This is the top of a robot's hood, lying on a steel frame that carries a 10 kg display head and two push handles through it. With x rearward from the wheel axle and y from the centre line, the frame's threads are M6 at x -200 and 37, y ±202, and at x -185 and 12, y ±148; M8 at x -227, y ±232; and M4 at x -257, y 0 and ±206, while a cable loom rises at x -45, y 0 through a grommet for a 50 mm hole. The hood's side walls have inner faces at y ±268.8 and end 20 mm below the frame's top, its curved front wall has an inner radius of 398.8 about x 48, a plate sloping at 45 degrees meets the top at x -265, and the hood ends at x 60. It is seen by everyone, wiped wet daily, and made ten times a year.

The frame carries the head and the handles, so this sheet only has to close the hood, look clean and resist wet wiping. I use 1.2 mm 304, laser-cut, bent, welded to the walls round it and polished with them.

The side walls stop 20 mm below the frame's top. Two bends turn the sheet's sides down at 45 degrees to meet them, so one piece makes the flat top and both shoulders. That puts the weld below the top surface, and no sharp corner runs along the hood.

The front edge is straight at x -265 for the sloping plate, and the shoulders' front ends follow the curved wall. All holes are cut flat: eight of 6.6 mm, two of 9 and three of 4.5 for the screws and studs, and one of 50 for the grommet. They have clearance because the threads lie in a separate weldment.

Edges that a hand meets are broken by 0.2 mm. The front corners stay square for their weld seam.

The part in build123d (millimetres):

```python
"""Deck. x and y are as in the brief; z is up from the floor, and the frame's top, on which the sheet lies, is at z 926.8."""

import functools
import math
from build123d import *

SKIN, SKIN_BEND = 1.2, 1.5
EDGE_BREAK = 0.2  # brushed off the cut edges of the large sheets that a hand meets
ARC_X = 48  # centre of every arc of the front
SHELL_R, SHELL_Y, SHELL_BACK, SHELL_LOW = 400, 270, 60, 286
DECK_Z, SHOULDER, BROW_X = 928, 20, -265
ROOM_R, ROOM_Y, ROOM_Z = SHELL_R - SKIN, SHELL_Y - SKIN, DECK_Z - SKIN
DECK_SCREW_X, DECK_SCREW_Y = -257, (-206, 0, 206)  # a row between the brow and the head
GRIP_X = -227
GRIP_Y = 232
LOOM_X, LOOM_HOLE = -45, 50
HEAD_Y = 172
HEAD_BASE_SCREWS = [(x, y) for x in (-185, 12) for y in (-148, 148)]
POST_X, POST_Y = (-200, 37), 202
CLEAR = {3: 3.4, 4: 4.5, 5: 5.5, 6: 6.6, 8: 9, 10: 11}
Y = Vector(0, 1, 0)
SIDES = (-1, 1)


def seat(at, way, x_way=None):
    """The place at a point with z along way."""
    return Plane(at, x_dir=x_way, z_dir=way).location


def corner_x(r, y):
    """Where an arc of the front meets a flat side."""
    return ARC_X - math.sqrt(r * r - y * y)


BROW = seat((BROW_X, 0, ROOM_Z), (-1, 0, 1), -Y)
POSTS = [(x, side * POST_Y) for x in POST_X for side in SIDES]
TOP_TAPS = [*[(x, y, 6) for x, y in POSTS + HEAD_BASE_SCREWS], *[(GRIP_X, side * GRIP_Y, 8) for side in SIDES], *[(DECK_SCREW_X, y, 4) for y in DECK_SCREW_Y]]


def d_shape(r, y, back):
    """The robot's plan: an arc in front and two flat sides."""
    with BuildSketch() as plan:
        with BuildLine():
            ThreePointArc((corner_x(r, y), y), (ARC_X - r, 0), (corner_x(r, y), -y))
            Polyline((corner_x(r, y), -y), (back, -y), (back, y), (corner_x(r, y), y))
        make_face()
    return plan.sketch


def between(x0, y0, x1, y1, r=0, mode=Mode.ADD):
    """A rectangle from corner to corner, in the sketch at hand."""
    with Locations(((x0 + x1) / 2, (y0 + y1) / 2)):
        if r:
            RectangleRounded(abs(x1 - x0), abs(y1 - y0), r, mode=mode)
        else:
            Rectangle(abs(x1 - x0), abs(y1 - y0), mode=mode)


def pierce(d, *places, reach=6):
    """Holes square through a wall of the part at hand."""
    with Locations(*places):
        Cylinder(d / 2, 2 * reach, mode=Mode.SUBTRACT)


def break_edges(sheet, t, size, where=lambda point: True):
    """Chamfers the outline and the openings of the sheet at hand on both sides. Round holes stay square for their screws, nuts and bushes; a size of 0 leaves the piece as the laser cuts it."""
    if size:
        normals = {}
        for face in sheet.faces():
            for edge in face.edges():
                if not edge.is_closed and abs(edge.length - t) > 0.01 and where(edge @ 0.5):
                    normals.setdefault(edge, []).append(face.normal_at(edge @ 0.5))
        chamfer([edge for edge, pair in normals.items() if pair[0].dot(pair[-1]) < 0.5], size)


@functools.cache
def hood_room():
    """All that the hood encloses; its sheets lie on the faces of this solid."""
    with BuildPart() as room:
        with BuildSketch(Plane.YZ.offset(SHELL_BACK)) as section:
            between(-ROOM_Y, SHELL_LOW, ROOM_Y, ROOM_Z)
            chamfer(section.vertices().group_by(Axis.Y)[-1], SHOULDER)
            fillet(section.vertices().group_by(Axis.Y)[-1], SKIN_BEND)
        extrude(amount=-SHELL_R - SHELL_BACK)
        with BuildSketch():
            add(d_shape(ROOM_R, ROOM_Y + 10, SHELL_BACK + 10))
        extrude(amount=DECK_Z, mode=Mode.INTERSECT)
        split(bisect_by=Plane(BROW), keep=Keep.BOTTOM)
    return room.part


edge = EDGE_BREAK

with BuildPart() as deck:
    for face in hood_room().faces().filter_by(lambda f: f.normal_at().Z > 0.5 and abs(f.normal_at().X) < 1e-6):
        thicken(face, SKIN)
    for x, y, size in TOP_TAPS:
        pierce(CLEAR[size], (x, y, DECK_Z))
    pierce(LOOM_HOLE, (LOOM_X, 0, DECK_Z))
    break_edges(deck, SKIN, edge, lambda point: point.X > GRIP_X or abs(point.Y) < HEAD_Y)  # the front corners go into the seam with the shell

result = deck.part
```
